A driverless vehicle can be steered by hand from a plug-in pendant. Its socket sits behind a small hatch in the vehicle's corner, and this part holds it there.

- Socket: 22 mm threaded body for a 22.3 mm hole, with a 30 mm front flange. The thread is 25 mm long, and its lock ring is 5 mm thick and 27 mm across flats.
- The hole's centre lies 147 mm above a horizontal steel shelf, 8 mm thick, which is part of a welded and painted chassis.
- The socket's seating face is upright and parallel to the outer skin, 30 mm behind the skin's outside.
- Plugging in pushes on the socket with up to 100 N. It shouldn't give way by more than 1 mm.
- Indoor use; 25 a year.

The socket needs one hole at a fixed height over a steel shelf, so a flat upright plate is enough. It is laser cut from 5 mm S235 and welded to the shelf by its lower edge, then painted with the chassis. No bend or screws are needed.

The plate is 60 mm wide and 177 mm high. That leaves 30 mm above the hole's centre and nearly 19 mm of steel on each side, more than the lock ring covers.

Stiffness sets the thickness. A 100 N push at 147 mm gives 14.7 N m at the weld; over a section modulus of 250 mm³ that is 59 MPa. The plate bends 0.8 mm. At 3 mm thick it would bend 3.7 mm and feel loose. The 5 mm also leaves 20 mm of the socket's thread behind the plate, ample for its 5 mm ring.

The model, in build123d:

```python
"""Pendant plate. Stands on the left rear shelf, and holds the drive pendant's socket behind the service hatch.
The hole's centre is the origin, y points up, and the socket seats on the face at z = 5.
HATCH_Z and SHELF_Z are heights over the floor, to the hole's centre and to the shelf's underside."""

from build123d import *

PANEL_HOLE = 22.3
HATCH_Z = 315
SHELF_T = 8
SHELF_Z = 160
PENDANT_PLATE = (60, 5)
CUT = Mode.SUBTRACT


def holes(d, points):
    with Locations(*points):
        Circle(d / 2, mode=CUT)


def span(x0, x1, y0, y1, mode=Mode.ADD):
    with Locations(((x0 + x1) / 2, (y0 + y1) / 2)):
        Rectangle(abs(x1 - x0), abs(y1 - y0), mode=mode)


PENDANT_PLATE_H = HATCH_Z + PENDANT_PLATE[0] / 2 - SHELF_Z - SHELF_T

width, t = PENDANT_PLATE
with BuildPart() as plate:
    with BuildSketch():
        span(-width / 2, width / 2, width / 2 - PENDANT_PLATE_H, width / 2)
        holes(PANEL_HOLE, [(0, 0)])
    extrude(amount=t)

result = plate.part
```
